In a robot gripper, a small air cylinder works a toggle that swings two fingers, and this part joins the cylinder's rod to the toggle's pin. The rod ends in an M6 thread, 16 mm long. The pin is 8 mm thick, square to the rod, and its axis lies 24 mm beyond the rod's end. The cylinder pushes with 121 N and pulls with 104 N over 20 mm; guides beside the part take all side thrust from the links. Room is tight: a side plate lies 11 mm from the rod's axis. On the other side a 10 mm rod, parallel to the pin, swings round it at a radius of 17 mm, from beside it to above it. Two per gripper, 200 a year.

The force is small and straight, so the swinging rod sets the size. I use 12 x 14 mm flat bar in 6061, with the 14 mm across the tight direction. That leaves 4 mm to the side plate.

The bar ends 7 mm beyond the pin's axis. Its corner is then 9.9 mm from that axis, and the swinging rod passes it with 17 − 5 − 9.9 = 2.1 mm to spare. A bigger block would soon touch.

The length is 41 mm. The M6 thread is 13 deep, of which the rod fills 10, so the rest is left for adjustment and a thin nut locks it. The pin's hole is reamed to 8.1 right through.

Beside that hole 5.9 x 12 = 71 mm² of metal remains, and the pull of 104 N loads it with 1.5 MPa. The push of 121 N only presses the pin against the rod's side of the hole, with 121 / (8 x 12) = 1.3 MPa. Sawing, drilling in a jig and anodising complete it.

CAD program (build123d, mm):

```python
"""Knee block. The cylinder's rod lies on the z axis and ends at z = 192; the toggle's pin lies along x at z = 216."""

from dataclasses import dataclass
from build123d import *

PITCH = {3: 0.5, 4: 0.7, 5: 0.8, 6: 1.0, 8: 1.25, 10: 1.5, 16: 2.0, 25: 1.5}  # M25 is the fine thread of glands
TAP_DRILL = {3: 2.5, 4: 3.3, 5: 4.2, 6: 5.0, 8: 6.8, 16: 14.0, 25: 23.5}
CLEARANCE = {3: 3.4, 4: 4.5, 5: 5.5, 6: 6.6, 8: 9.0, 10: 11.0, 16: 17.5}
SUNK_HEAD = 2.24  # ISO 10642, times the thread
SUNK_BY = 0.2  # a countersunk head lies this far under the face
POINT = 0.3  # height of a drill's point, times its diameter
PIVOT_Z = 182
CRANK = 33
PAST_CENTRE = 1
KNEE_ROD = (8, 6)
KNEE_BLOCK = (12, 14)
RAM_STROKE = 20
RAM_TIP = 38
RAM_Z = 134
X = Vector(1, 0, 0)
Z = Vector(0, 0, 1)


@dataclass(frozen=True)
class Holes:
    """Like holes: "plain", "tapped", "reamed", "sunk" for a countersunk screw or "wood" for a wood screw. Each spot is a mouth and the way in; d is the thread where a screw goes."""

    kind: str
    d: float
    depth: float
    spots: list
    blind: bool = False

    @property
    def drill(self):
        return TAP_DRILL[self.d] if self.kind == "tapped" else CLEARANCE[self.d] if self.head else self.d

    @property
    def drilled(self):  # depth of the drill's full diameter
        return self.depth + self.blind * (1.6 * PITCH[self.d] if self.kind == "tapped" else 0)

    @property
    def head(self):
        return {"sunk": SUNK_HEAD * self.d + 2 * SUNK_BY, "wood": 2 * self.d}.get(self.kind, 0)


def spots(points, way):
    return [(Vector(p), way) for p in points]


def both(size):
    return -size, size


def mouth(at, way):
    """The place of a screw that goes in at this mouth."""
    return Location(Plane(origin=at, z_dir=-way))


def drill(*patterns):
    """Cuts the holes out of the part that is being built."""
    for h in patterns:
        r = h.drill / 2
        side = [(h.head / 2, 0), (r, r - h.head / 2)] if h.head else [(h.d / 2, 0)]
        side += [(r if h.head else h.d / 2, -h.depth)]
        if h.drilled > h.depth:
            side += [(r, -h.depth), (r, -h.drilled)]
        tool = spun([(0, 0), *side, (0, -h.drilled - h.blind * POINT * h.drill)])
        with Locations(*[mouth(at, way) for at, way in h.spots]):
            add(tool, mode=Mode.SUBTRACT)


def outline(points, plane=Plane.XY):
    """A sketch of corners (u, v), or (u, v, radius) where they are rounded."""
    with BuildSketch(plane) as sketch:
        turn = sum(a[0] * b[1] - a[1] * b[0] for a, b in zip(points, [*points[1:], points[0]]))
        Polygon(*[p[:2] for p in (points if turn > 0 else points[::-1])], align=None)
        for u, v, r in (p for p in points if len(p) > 2):
            fillet(sketch.vertices().sort_by_distance((u, v, 0))[0], r)
    return sketch.sketch


def spun(profile):
    """A turned body from its half section (radius, z)."""
    with BuildPart() as body:
        revolve(outline(profile, Plane.XZ), Axis.Z)
    return body.part


def block(xs, ys, zs, mode=Mode.ADD):
    with Locations((min(xs), min(ys), min(zs))):
        Box(abs(xs[1] - xs[0]), abs(ys[1] - ys[0]), abs(zs[1] - zs[0]), align=Align.MIN, mode=mode)


KNEE_Z = PIVOT_Z + CRANK + PAST_CENTRE
RAM_END = RAM_Z + RAM_TIP + RAM_STROKE  # of the rod's thread, run out
BLOCK_Z = RAM_END - 10, KNEE_Z + 7


def knee_block_holes():
    return [Holes("tapped", 6, 13, spots([(0, 0, BLOCK_Z[0])], Z), True), Holes("reamed", KNEE_ROD[0] + 0.1, KNEE_BLOCK[0], spots([(KNEE_BLOCK[0] / 2, 0, KNEE_Z)], -X))]


with BuildPart() as knee:
    block(both(KNEE_BLOCK[0] / 2), both(KNEE_BLOCK[1] / 2), BLOCK_Z)
    drill(*knee_block_holes())

result = knee.part
```
